- Job: closes one side of the machine's lower cabinet. One person takes it off for service.
- Datum: seen from outside, the cabinet's left outer edge and the skirt line. The side is 1,060 mm long.
- Behind it: a frame of 40 mm tubes with 3 mm walls, its face 1.5 mm inside the outer line. Uprights stand at both ends; rails lie at 0 to 40 and 613 to 653 mm up.
- Above it: the deck overhangs, with its underside at 653 mm.
- At each end: a neighbouring cover fills the last 1.5 mm.
- It carries two flush pulls (body 84 x 46 mm, M3 studs 100 mm apart) and a lifting lip with two M3 holes 84 mm apart.
- Load: its own weight, on the frame and in the hands.
- Clean room, 20 to 25 °C, wiped with alcohol and water.
- 40 a year.

The cover must close a large side and still come off easily under an overhanging deck. Tubes back all four edges, so a flat sheet is enough: 1,056 x 644.5 x 1.5 mm in stainless 304, laser cut and brushed. It stands wiping without paint. It weighs about 1.056 x 0.6445 x 1.5 x 7.9 = 8 kg.

It hangs on five M5 screws by keyholes, three along the top rail and one halfway up each end. Each keyhole has an 8 mm drop and a 10.5 mm hole that passes the screw's head. The sheet therefore ends 8.5 mm under the deck, and lifting it off its hooks leaves 0.5 mm. Three screws along the bottom rail go through round holes, so the cover can't rise until they are out.

Each end stops 0.5 mm short of the next cover. The cut-outs for the pulls are 85 x 47 mm. At 40 a year, laser cutting needs no tool of its own.

The part in FreeCAD (millimetres):

```python
"""Side cover, seen from outside: x runs from the cabinet's left outer edge, and y up from the floor, 100 under the skirt line. The outer face lies on z = 0."""

import math

import FreeCAD as App
import Part
from FreeCAD import Vector


def grid(xs, ys):
    return [(x, y) for x in xs for y in ys]


def pair(x, y=0):
    return [(-x, y), (x, y)]


def about(centres, points):
    return [(cx + x, cy + y) for cx, cy in centres for x, y in points]


DEPTH = 1060
SKIRT_Z = 100
DECK_Z = 755
SHEET = 1.5
PLATE = 2
SEAM = 0.5
CLEAR = {3: 3.4, 4: 4.5, 5: 5.5, 6: 6.6}
FRAME_TOP = DECK_Z - PLATE
EDGE_SCREW = 19
RAIL_SCREW = 52
LOW_SCREW, MID_SCREW, TOP_SCREW, KEYHOLE_DROP = 114, 414, 734, 8
COVER_TOP = FRAME_TOP - KEYHOLE_DROP - SEAM  # room under the deck to lift a cover off its keyholes
PULL_Z, PULL_STUDS, PULL_CUT = 504, pair(50), (85, 47)
SIDE_PULLS = (200, DEPTH - 200)
LIP_Z = 160
LIP_SCREWS = pair(42)


def holes(d, z0, z1, at):
    return [Part.makeCylinder(d / 2, z1 - z0, Vector(x, y, z0)) for x, y in at]


def keyhole(x, y, z0, z1):
    r, head = CLEAR[5] / 2, 10.5 / 2
    low = y - KEYHOLE_DROP
    neck = low + math.sqrt(head**2 - r**2)
    left, right = Vector(x - r, neck, z0), Vector(x + r, neck, z0)
    top_left, top_right = Vector(x - r, y, z0), Vector(x + r, y, z0)
    outline = Part.Wire([
        Part.Arc(left, Vector(x, low - head, z0), right).toShape(),
        Part.LineSegment(right, top_right).toShape(),
        Part.Arc(top_right, Vector(x, y + r, z0), top_left).toShape(),
        Part.LineSegment(top_left, left).toShape(),
    ])
    return Part.Face(outline).extrude(Vector(0, 0, z1 - z0))


def cover_hooks(width):
    return grid((RAIL_SCREW, width / 2, width - RAIL_SCREW), (TOP_SCREW,)) + grid((EDGE_SCREW, width - EDGE_SCREW), (MID_SCREW,))


def cover_screws(width):
    return grid((RAIL_SCREW, width / 2, width - RAIL_SCREW), (LOW_SCREW,))


def pull_cuts(at, t):
    w, h = PULL_CUT
    cuts = []
    for x, y in at:
        opening = Part.makeBox(w, h, t, Vector(x - w / 2, y - h / 2, -t))
        corners = [e for e in opening.Edges if e.BoundBox.ZLength > t / 2]
        cuts.append(opening.makeFillet(4, corners))
    return cuts + holes(CLEAR[3], -t, 0, about(at, PULL_STUDS))


def hung_cover(x0, x1, hooks, screws, pulls, lip=None):
    cover = Part.makeBox(x1 - x0, COVER_TOP - SKIRT_Z, SHEET, Vector(x0, SKIRT_Z, -SHEET))
    cuts = holes(CLEAR[5], -SHEET, 0, screws)
    cuts += [keyhole(x, y, -SHEET, 0) for x, y in hooks]
    cuts += pull_cuts(grid(pulls, (PULL_Z,)), SHEET)
    if lip:
        cuts += holes(CLEAR[3], -SHEET, 0, about([(lip, LIP_Z)], LIP_SCREWS))
    return cover.cut(cuts)


result = hung_cover(SHEET + SEAM, DEPTH - SHEET - SEAM, cover_hooks(DEPTH), cover_screws(DEPTH), SIDE_PULLS, DEPTH / 2)
Part.show(result)
```
